In a toy's slip clutch, a spring-loaded gear drives this shaft until the output jams; then the gear ratchets over it. The shaft turns a plug-on drum.

Distances run from the gear's face toward the drum.
- Gear: six 45° cones, 2.2 mm at the base and 0.6 mm high, on a 4.6 mm radius; pressed on with 4.9 to 7.6 N.
- Steel pin, 2 mm with a 2.15 mm knurl, fixed in the shaft and ending at exactly 6.0 mm, since this sets the spring.
- Bearing: from 2.4 to 9.3 mm, bore 7.6 mm, narrowing 0.6° a side toward the drum.
- Drum: hexagon socket, 4.8 mm across flats at its mouth at 10.0 mm, 11.5 mm deep, narrowing 0.6° a side.
- Torque up to 79 mN m at 13 rpm.
- Yearly need 100,000.

Acetal suits a piece that is bearing, ratchet and drive shaft at once: it slides well and keeps its shape. It is moulded along its axis, and the journal and hexagon taper by the same 0.6° as their mates, so the play stays even.

The disc is 13 mm across and 2.2 mm thick, which leaves 0.8 mm of rim outside the six dimples. These are 0.1 mm deeper than the cones, so the gear seats on its face and not on the tips.

The pin's 1.95 mm bore ends on a solid web 6.0 mm down. Pressing the pin home sets the spring without a gauge. Beyond the 1.2 mm web, a core hole keeps the hexagon's wall at 1.1 to 1.2 mm across the flats.

Taken as a tube 4.4 mm outside and 2.3 mm inside, the hexagon's thin end sees 79 / 15.5 = 5 MPa. The gate sits on the disc's rim, off the gear's seat.

CAD program (FreeCAD, mm):

```python
"""Clutch spindle. The gear's face lies at z = -2.5, and the drum lies toward -z."""

from math import cos, pi, radians, sin, tan

import FreeCAD as App
import Part
from FreeCAD import Vector

DRAFT, RIB_DRAFT = 1, 0.6
RIB_T = 1.2
LEAD_IN = 0.3
GRIP = 0.05
SHELL_D = 11.8
AXLE_D = 2
CLUTCH_GEAR_S, DISC_D, DISC_T, JOURNAL_D, HEX_AF, HEX_L = (-2.5, 0.5), 13, 2.2, 7.5, 4.6, 7.5
CONES, CONE_RING_R, CONE_D, CONE_H = 6, 4.6, 2.2, 0.6
CLUTCH_PIN_S = (-8.5, 10.2)


def hexagon(across_flats, level):
    """Wire: a hexagon at one level, with a corner on +x."""
    r = across_flats / 2 / cos(pi / 6)
    points = [Vector(r * cos(k * pi / 3), r * sin(k * pi / 3), level) for k in range(6)]
    return Part.makePolygon(points + points[:1])


def pull(d, start, end, taper=0, x=0, y=0):
    """A round solid between two levels; it narrows toward the end by the draft angle."""
    length = abs(end - start)
    base, way = Vector(x, y, start), Vector(0, 0, 1 if end > start else -1)
    if not taper:
        return Part.makeCylinder(d / 2, length, base, way)
    return Part.makeCone(d / 2, d / 2 - length * tan(radians(taper)), length, base, way)


def lead_in(d, level, inward):
    """A chamfer at the mouth of a bore that runs from a level, up (1) or down (-1)."""
    return pull(d + 2 * LEAD_IN, level, level + inward * 1.4 * LEAD_IN, 45)


def rim(part, level):
    """The edges of a part that lie at one level."""
    return [e for e in part.Edges if all(abs(v.Z - level) < 1e-4 for v in e.Vertexes)]


def cone_ring(d, start, end):
    return [
        pull(d, start, end, 45, CONE_RING_R * cos(2 * pi * k / CONES), CONE_RING_R * sin(2 * pi * k / CONES))
        for k in range(CONES)
    ]


face, shoulder = CLUTCH_GEAR_S[0], -SHELL_D - 0.5
hex_end = shoulder - HEX_L

drive = Part.makeLoft(
    [hexagon(HEX_AF, shoulder), hexagon(HEX_AF - 2 * HEX_L * tan(radians(RIB_DRAFT)), hex_end)], True, True
)
drive = drive.makeChamfer(0.4, rim(drive, hex_end))
journal = pull(JOURNAL_D, face - DISC_T, shoulder, RIB_DRAFT)
disc = pull(DISC_D, face, face - DISC_T, DRAFT)
spindle = disc.fuse(journal).fuse(drive).removeSplitter()

for cone in cone_ring(CONE_D + 0.05, face, face - CONE_H - 0.1):
    spindle = spindle.cut(cone)
# The pin is pressed down to a solid web, which sets the spring's preload
spindle = spindle.cut(pull(AXLE_D - GRIP, face, CLUTCH_PIN_S[0]))
spindle = spindle.cut(pull(AXLE_D + GRIP, CLUTCH_PIN_S[0] - RIB_T, hex_end, -RIB_DRAFT))
spindle = spindle.cut(lead_in(AXLE_D, face, -1))

result = spindle
Part.show(result)
```
